- Spindle of a hand-operated drain cock on an oil tank. It opens by unscrewing and must not come out when opened too far.
- Depths from the tank's side face: M10 x 1 thread to 10.5 mm; 8 mm bore from 12.3 to 28 mm; flat seat at 28 mm round a 5.2 mm oil hole.
- A 6 mm outlet leaves the bore downward, centred at 24.5 mm.
- An M3 retaining screw enters from below at 11.5 mm; its tip ends 3 mm from the axis.
- A soft tap washer, 3 mm bore, 7.5 mm rim and 1.5 mm thick, closes the seat when pressed to 1.2 mm.
- A ball knob with a 5 mm bore, 9 mm deep, is cross-pinned with a 2 mm pin, 4.5 mm from its foot.
- Less than 0.1 bar; 80 °C oil. 150 a year.

Oil must not get out past the spindle in any position, and the retaining screw needs somewhere to run. I lay the spindle out from these two needs and turn it from 316.

A 7.9 mm land fills the bore. Its O-ring, 5.3 x 1.5 mm at 10 % squeeze, sits at 19 mm when shut, between outlet and screw. Behind the land a 5 mm neck runs from 9 to 17 mm and clears the screw's tip by 0.5 mm. The screw is 8 mm long and may be 0.29 mm over, which leaves at least 0.21 mm. A 5.5 mm neck would clear the tip by only 0.25 mm, and the longest screw would rub on it by 0.04 mm. After four turns, 4 mm, the land meets the screw and stops. The ring's groove then ends at 14 mm, still 1 mm inside the screw's hole, so nothing leaks there.

The shoulder stops at 26.8 mm when shut, which presses the washer to 1.2 mm. A 3 mm nose with a 4 mm barb holds the washer on, so it lifts off a sticky seat with the spindle.

Outside, a 6 mm stem carries the knob 13 mm clear of the tank, on a 4.96 mm end with a 2 mm cross hole.

The model, in CadQuery:

```python
"""Drain plug. The spindle of a screw-down cock, as it stands shut: a washer on its tip closes the seat, an O-ring seals it, and a screw in its neck keeps it in."""

import cadquery as cq

LEAD_IN = 0.5
SEAL_GROOVE_W = 2
SPOOL_SEAL = 5.3
DRAIN_STEM = (6, 13)
DRAIN_D = 10
DRAIN_THREAD = (1, 9)
DRAIN_NECK = (5, 17)  # diameter, and depth of its inner end; clears a retaining screw that is 0.29 too long
DRAIN_SEAL_AT = 19
DRAIN_SEAT = 28
DRAIN_LAND = 7.9
DRAIN_WASHER, DRAIN_STUD, KNOB_PIN = (3, 7.5, 1.5, 1.2), (5, 8), (2, 10, 4.5)  # washer: bore, rim, free and fitted thickness; pin: diameter, length, place


def grooved(r, root, places, width):
    """Outline points of square grooves in a round of radius r."""
    return [p for z in places for p in ((r, z - width / 2), (root, z - width / 2), (root, z + width / 2), (r, z + width / 2))]


r, land, neck, stem, stud = DRAIN_D / 2, DRAIN_LAND / 2, DRAIN_NECK[0] / 2, DRAIN_STEM[0] / 2, DRAIN_STUD[0] / 2 - 0.02
nose, shoulder, (outer, inner) = DRAIN_WASHER[0] / 2, DRAIN_WASHER[3] - DRAIN_SEAT, DRAIN_THREAD
barb, end = shoulder - DRAIN_WASHER[2], DRAIN_STEM[1] + DRAIN_STUD[1]

outline = [
    (0, barb - 1), (nose, barb - 1), (nose + 0.5, barb - 0.5), (nose + 0.5, barb), (nose, barb), (nose, shoulder), (land, shoulder),
    *grooved(land, SPOOL_SEAL / 2, [-DRAIN_SEAL_AT], SEAL_GROOVE_W), (land, -DRAIN_NECK[1]), (neck, -DRAIN_NECK[1]), (neck, -inner), (r - 0.6, -inner), (r, 0.6 - inner),
    (r, -outer - 0.6), (r - 0.6, -outer), (stem, -outer), (stem, DRAIN_STEM[1]), (stud, DRAIN_STEM[1]), (stud, end - LEAD_IN), (stud - LEAD_IN, end), (0, end),
]
plug = cq.Workplane("XZ").polyline(outline).close().revolve(360, (0, 0), (0, 1))

pin_hole = (
    cq.Workplane("XZ", origin=(0, 0, DRAIN_STEM[1] + KNOB_PIN[2]))
    .circle(KNOB_PIN[0] / 2)
    .extrude(r, both=True)
)

result = plug.cut(pin_hole)
```
